The batteries and the power regulator stand on the satellite's floor, and their heat has to leave through the outside of that panel. We need a radiator there that still sheds at least 40 W at 20 °C when full sunlight, 1,414 W/m², falls square on it at end of life.

It is bonded to a flat aluminium skin, 0.5 mm thick, within a free area of 1,400 x 800 mm. Its outer face will carry bonded mirror tiles, 0.25 mm thick with their adhesive. When aged they absorb 0.2 of sunlight and emit with 0.8. Launch brings 15 g, and the pressure outside falls from one bar to nothing within minutes. Aim for less than 15 kg. Six a year.

Area comes first. At 20 °C the tiles emit 335 W/m² and absorb 283 W/m², so each square metre sheds only 52 W. A plate of 1,300 x 700 mm has room for 0.90 m² of tiles inside its 3 mm bevel, which gives 47 W.

Solid, at 25 mm thick, it would weigh 61 kg. I mill 32 pockets into the back of a 6061-T6 plate, leaving a 3 mm face, 4 mm ribs and an 8 mm rim, about 11 kg. The ribs and rim still touch the skin over 0.069 m². Through 22 mm of aluminium that conducts some 500 W/K, so they hardly slow the heat.

Air trapped in a pocket would push with 0.1 MPa x 157 x 168 mm = 2.6 kN, and peel the bond. A notch of 6 x 3 mm therefore runs through ribs and rim along each of the four rows.

CAD program (CadQuery, mm):

```python
"""Floor radiator."""

import cadquery as cq


def row(count, pitch):
    return [(k - (count - 1) / 2) * pitch for k in range(count)]


ON_BASE = (True, True, False)
RADIATOR_THICK, RADIATOR_FACE, RADIATOR_RIM, RADIATOR_RIB, RADIATOR_BAY, RADIATOR_CORNER = 25, 3, 8, 4, 170, 20
RADIATORS = {"Long radiator": (460, 300), "Small radiator": (330, 280), "Square radiator": (410, 440), "Wide radiator": (660, 430),
             "Roof radiator": (320, 380), "Floor radiator": (1300, 700), "Aft radiator": (1760, 370)}
RADIATOR_VENT, RADIATOR_BEVEL = (6, 3), 3


def plate(size, corner):
    """A rounded plate on z = 0."""
    return cq.Workplane("XY").box(*size, centered=ON_BASE).edges("|Z").fillet(corner)


def radiator_bays(name):
    """Size and centres of the pockets between the ribs on a radiator's back."""
    counts = [max(round(side / RADIATOR_BAY), 1) for side in RADIATORS[name]]
    pitches = [(side - 2 * RADIATOR_RIM + RADIATOR_RIB) / n for side, n in zip(RADIATORS[name], counts)]
    return [p - RADIATOR_RIB for p in pitches], [(x, y) for x in row(counts[0], pitches[0]) for y in row(counts[1], pitches[1])]


def radiator_vents(name):
    """A notch through rim and ribs lets the air out of each row of pockets."""
    return sorted({y for _, y in radiator_bays(name)[1]})


name = "Floor radiator"

size, centres = radiator_bays(name)
pocket = plate((*size, RADIATOR_THICK - RADIATOR_FACE), RADIATOR_CORNER - RADIATOR_RIM).val()
pockets = cq.Workplane("XY").pushPoints(centres).eachpoint(lambda loc: pocket.moved(loc))
vents = (
    cq.Workplane("XY")
    .pushPoints([(0, y) for y in radiator_vents(name)])
    .box(RADIATORS[name][0], *RADIATOR_VENT, centered=ON_BASE, combine=False)
)

result = (
    plate((*RADIATORS[name], RADIATOR_THICK), RADIATOR_CORNER)
    .faces(">Z").edges().chamfer(RADIATOR_BEVEL)
    .cut(pockets)
    .cut(vents)
)
```
